Please design the charging contact for the back of an indoor robot. A sprung finger on the dock presses on it with 2 N and feeds up to 7.5 A. Docking can be 10 mm off in any direction.

The datum is the outer face of the panel. Panel and backing block are 7 mm thick together, with a 6.6 mm hole. Behind them come a 1.6 mm washer and two M6 nuts of 5.2 mm each, with the lead's ring lug, about 1 mm thick, between the nuts. The two contacts are 60 mm apart, and a receiver with a 16 mm head sits midway. Nothing may stand more than 5 mm proud, or a wall will strike it before the bumper's travel ends. Count on 200 pieces a year.

A finger that lands up to 10 mm off centre needs a flat of at least 20 mm. The head is 24 mm across with a 1 mm chamfer, so the flat is 22 mm. It stands 4 mm proud and clears the receiver's head by 10 mm.

The stack behind the face is 7 + 1.6 + 10.4 + 1 = 20 mm, so the M6 shank is 21 mm long. Under the head a neck of 4.6 mm diameter and 2 mm length gives the thread room to run out, so the head seats flat. Even there 7.5 A passes through 16.6 mm², or 0.45 A/mm².

Brass C360 conducts well enough and turns freely from bar. A 5 µm nickel plating keeps the touched face from tarnishing.

The part in CadQuery (millimetres):

```python
"""Dock contact. A brass button on an M6 shank; its lead's ring lug lies between its two nuts and isn't drawn"""

import cadquery as cq

CONTACT_HEAD = (24, 4)
CONTACT_SHANK = 21


def turned(*profile):
    """A body of revolution about Z from (radius, z) corners."""
    return cq.Workplane("XZ").polyline(profile).close().revolve(360, (0, 0), (0, 1))


r, h = CONTACT_HEAD[0] / 2, CONTACT_HEAD[1]

result = turned((0, h), (r - 1, h), (r, h - 1), (r, 0), (2.3, 0), (2.3, -2), (3, -2), (3, 0.8 - CONTACT_SHANK), (2.2, -CONTACT_SHANK), (0, -CONTACT_SHANK))
```
